- Job: set the height of a roller bearing on a welded cart deck, so that all roller tops lie within 0.3 mm of one plane.
- Above: a cast bearing foot, 206 × 60, with two M16 bolts 159 apart on its long centre line.
- Below: a flat steel pad, 210 × 65, tapped for those bolts.
- The nominal gap is 2 mm. The frame's welding errors make it larger or smaller from place to place.
- Load: up to 24.5 kN down, plus the bolts' clamping.
- Indoors, in place for the cart's life; 340 a year.

Clamping and load pass straight through this part, so it must be hard, flat and as large as the foot. Small washers at the bolts would leave the cast foot bridging between them.

I make it 206 × 60, the foot's length and width. The 24.5 kN then spreads to about 2 N/mm².

The nominal thickness is 2 mm rather than zero, so that a high pad can be corrected as well, with a thinner shim. Others are cut to the same outline from thicker or thinner sheet.

Galvanised sheet comes in close thicknesses and needs no paint, which would creep under the bolts. Laser cutting gives the outline and both holes in one step. The holes are 18 mm, 1 mm clear all round an M16 bolt, so the shim goes over both bolts even where the pad's tapped holes are slightly off. The bearing itself is aligned by the slots in its foot, 17 wide and 21 long, while the bolts and the shim stay where they are.

CAD program (FreeCAD, mm):

```python
"""Shim."""

import FreeCAD as App
import Part
from FreeCAD import Vector

SIDES = (-1, 1)
BLOCK_L = 206
BLOCK_W = 60
BLOCK_BOLTS = 159
SHIM_T = 2  # thinner and thicker ones bring all rollers within 0.3 of one plane
PAD_HOLES = [(s * BLOCK_BOLTS / 2, 0) for s in SIDES]

length = BLOCK_L
width = BLOCK_W
t = SHIM_T
d = 18
at = PAD_HOLES

flat = Part.makeBox(length, width, t, Vector(-length / 2, -width / 2, 0))
holes = [Part.makeCylinder(d / 2, t, Vector(x, y, 0)) for x, y in at]

result = flat.cut(holes)
Part.show(result)
```
